Two brush wheels scour the enamel off copper wire inside a hood with an open front. This guard covers the upper wheel and forms the top edge of the feed opening. Another piece, below it, carries the wire.

- Datum: x from the hood's left face, y rearward from the lower wheel's axis, z up from the hood's sole.
- Hood: front face at y = -15, mouth from z = 33 to 112. Two M4 threads at x = 15 and 35, z = 118.5, take screws with 9 mm washers.
- Upper wheel: 32 mm across, x = 9 to 34, axis at y = 0, z = 87. Thick wire lifts it by up to 7.5 mm. Its spindle ends at x = 50.
- The guard's lower edge must be adjustable from z = 79 to 74.
- A casting stands 2 mm left of the hood.
- Dry workshop with copper dust.
- 500 a year.

The wheel reaches y = -16, 1 mm ahead of the hood's face, so a flat sheet would touch it. The guard therefore bends out by 40 degrees below its leg, then curves back round the wheel.

The curve has an inside radius of 22 mm. Its centre lies 6.8 mm above the wheel's resting axis, because the wheel rises by up to 7.5. At rest a new wheel still clears the lower edge by 2.6 mm.

The leg has two slots, 4.5 wide and open at the top. Their closed ends meet the screws when the edge is at z = 79. The leg stands 18.5 above the screws, so the guard can come down 14 mm before the washers overhang its end.

A width of 50 covers the wheel and the spindle's end.

It is 1.2 mm DC01 steel, cut by laser, bent and rolled, which needs no special tool for 500 a year. Wire doesn't slide on it and the shop is dry, so blackened mild steel is enough.

The part in CadQuery (millimetres):

```python
"""Upper wheel guard."""

import math

import cadquery as cq

CLEAR = {3: 3.4, 4: 4.5, 5: 5.5, 6: 6.6}            # clearance holes
SHIELD_W, SHIELD_T, SHIELD_R = 50, 1.2, 22          # the wheel guards
SHIELD_ANGLE, SHIELD_BEND, SHIELD_FLAT = 40, 2, 2
SHIELD_SLOT, SHIELD_PITCH = CLEAR[4], 20
UPPER_SHIELD = (111.5, 25.5, 118.5)                 # height of the bend, length of the leg, height of the screws
SHIELD_SCREW_X = [SHIELD_W / 2 + side * SHIELD_PITCH / 2 for side in (-1, 1)]


def polar(centre, radius, angle):
    """The point at this radius and angle (degrees) about the centre."""
    a = math.radians(angle)
    return (centre[0] + radius * math.cos(a), centre[1] + radius * math.sin(a))


def wheel_guard(bend_height, leg, screw_height):
    """Drawn leg upward. Origin: middle of the back face, where the bend begins."""
    screw = abs(screw_height - bend_height)
    bend_outer = SHIELD_BEND + SHIELD_T
    shield_outer = SHIELD_R + SHIELD_T

    # centres of the bend and of the wheel arc, in y and z
    bend = (-bend_outer, 0)
    shield = polar(
        polar(bend, bend_outer + SHIELD_R, -SHIELD_ANGLE),
        SHIELD_FLAT,
        -90 - SHIELD_ANGLE,
    )

    guard = (
        cq.Workplane("YZ")
        .moveTo(0, leg)
        .lineTo(0, 0)
        .threePointArc(
            polar(bend, bend_outer, -SHIELD_ANGLE / 2),
            polar(bend, bend_outer, -SHIELD_ANGLE),
        )
        .lineTo(*polar(shield, SHIELD_R, 180 - SHIELD_ANGLE))
        .threePointArc(
            polar(shield, SHIELD_R, 180),
            polar(shield, SHIELD_R, 180 + SHIELD_ANGLE),
        )
        .lineTo(*polar(shield, shield_outer, 180 + SHIELD_ANGLE))
        .threePointArc(
            polar(shield, shield_outer, 180),
            polar(shield, shield_outer, 180 - SHIELD_ANGLE),
        )
        .lineTo(*polar(bend, SHIELD_BEND, -SHIELD_ANGLE))
        .threePointArc(
            polar(bend, SHIELD_BEND, -SHIELD_ANGLE / 2),
            (-SHIELD_T, 0),
        )
        .lineTo(-SHIELD_T, leg)
        .close()
        .extrude(SHIELD_W / 2, both=True)
    )
    slots = (
        cq.Workplane("XZ")
        .pushPoints([(x - SHIELD_W / 2, screw + leg / 2) for x in SHIELD_SCREW_X])
        .slot2D(leg + SHIELD_SLOT, SHIELD_SLOT, 90)
        .extrude(SHIELD_T)
    )
    return guard.cut(slots)


result = wheel_guard(*UPPER_SHIELD)
```
